Where a chain leaves a farm carrier's drive housing for its wheel guard, a short gap must be closed to grass and fingers on three sides; a sheet toward the bed already closes the fourth. From the driving sprocket's axis the strands reach 60 mm up and 73 mm down at all settings, and the chain, 14.8 mm wide, runs with its middle either 12 or 33 mm from that sheet. The housing wall stands on a floor whose underside is 78 mm below the sprocket's axis. The removable guard begins 28 mm from the housing wall and must slide straight outward past a rail that ends 25 mm from the wall. 1,200 are needed yearly.

Only a cover is needed here, with no load but knocks. A channel in 1 mm DC01, laser-cut, folded twice and welded to the housing wall and back sheet, does it with three walls in one piece, and a small strip closes the slot under the housing's floor.

Inside it is 45 mm deep. A chain in either line then has 4.6 mm beside it, so one channel serves both. The inside height is 153 mm. Set from 85.5 mm below the sprocket's axis to 67.5 mm above, it leaves about 12 mm under the lower strand, which sags, and 7 mm over the upper one.

The lower wall thus lies 7.5 mm below the housing floor's underside, and the channel alone leaves a slot 7.5 mm high and 45 mm wide at the housing end. That lets in grass and a fingertip, and the chain can run less than 10 mm above it. A strip of the same sheet, 45 x 9 mm, is therefore welded upright on the lower wall and against the floor's edge, which it overlaps by 1.5 mm. It reaches no higher than the floor, which the chain clears already, and its top lies 76.5 mm below the sprocket's axis, 3.5 mm under the strand's lowest reach. On half of the 1,200 the housing lies at the channel's other end, and the strip is welded in there.

The length is 26 mm. That carries the fixed duct 1 mm past the rail's end, so the guard can start beyond the rail and slide off without catching. A 2 mm gap remains between duct and guard, too small for a finger.

The model, in CadQuery:

```python
"""Chain duct. Between housing and guard

x runs up from mid-height, 9 mm below the driving sprocket's axis; y runs along the duct from its middle, away from the housing;
z runs from the outer wall's outer face toward the bed, and the open side meets the back sheet at z = 46.
"""

import cadquery as cq

BEND_R = 1.5
PANEL_T = 1
LOW_RAIL_L = 480
HOUSING_Y = 215
TYRE_R = 280
AXLE_Y = 560
DUCT_L = (LOW_RAIL_L + 2) / 2 - HOUSING_Y
GUARD_NEAR = HOUSING_Y + DUCT_L + 2 - AXLE_Y
CHAIN_GUARD = [(GUARD_NEAR, -34), (-215, -106), (-55, -134), (55, -134), (134, -55), (134, 36), (98, 98), (36, 134), (-25, 154), (GUARD_NEAR, 116)]
CHAIN_WAY = (TYRE_R + CHAIN_GUARD[0][1] - BEND_R, TYRE_R + CHAIN_GUARD[-1][1] + BEND_R)  # the duct's inside, low and high
GUARD_POST_L = 45
STRIP_H, STRIP_CLIP = 9, 2  # closes the slot under the housing's floor, 7.5 high; its clipped corner clears the fold, and the weld fills it

half, deep = (CHAIN_WAY[1] - CHAIN_WAY[0]) / 2 + PANEL_T, GUARD_POST_L + PANEL_T
inside = (
    cq.Workplane("XY")
    .box(2 * (half - PANEL_T), DUCT_L, deep, centered=(True, True, False))
    .edges("|Y and <Z")
    .fillet(BEND_R)
    .translate((0, 0, PANEL_T))
)
duct = (
    cq.Workplane("XY")
    .box(2 * half, DUCT_L, deep, centered=(True, True, False))
    .edges("|Y and <Z")
    .fillet(BEND_R + PANEL_T)
    .cut(inside)
)

low = PANEL_T - half
strip = (  # the strip, at the housing end; half the ducts have it at the channel's other end
    cq.Workplane("XZ", origin=(0, -DUCT_L / 2, 0))
    .polyline([(low + STRIP_CLIP, PANEL_T), (low + STRIP_H, PANEL_T), (low + STRIP_H, deep), (low, deep), (low, PANEL_T + STRIP_CLIP)])
    .close()
    .extrude(-PANEL_T)
)

result = duct.union(strip)
```
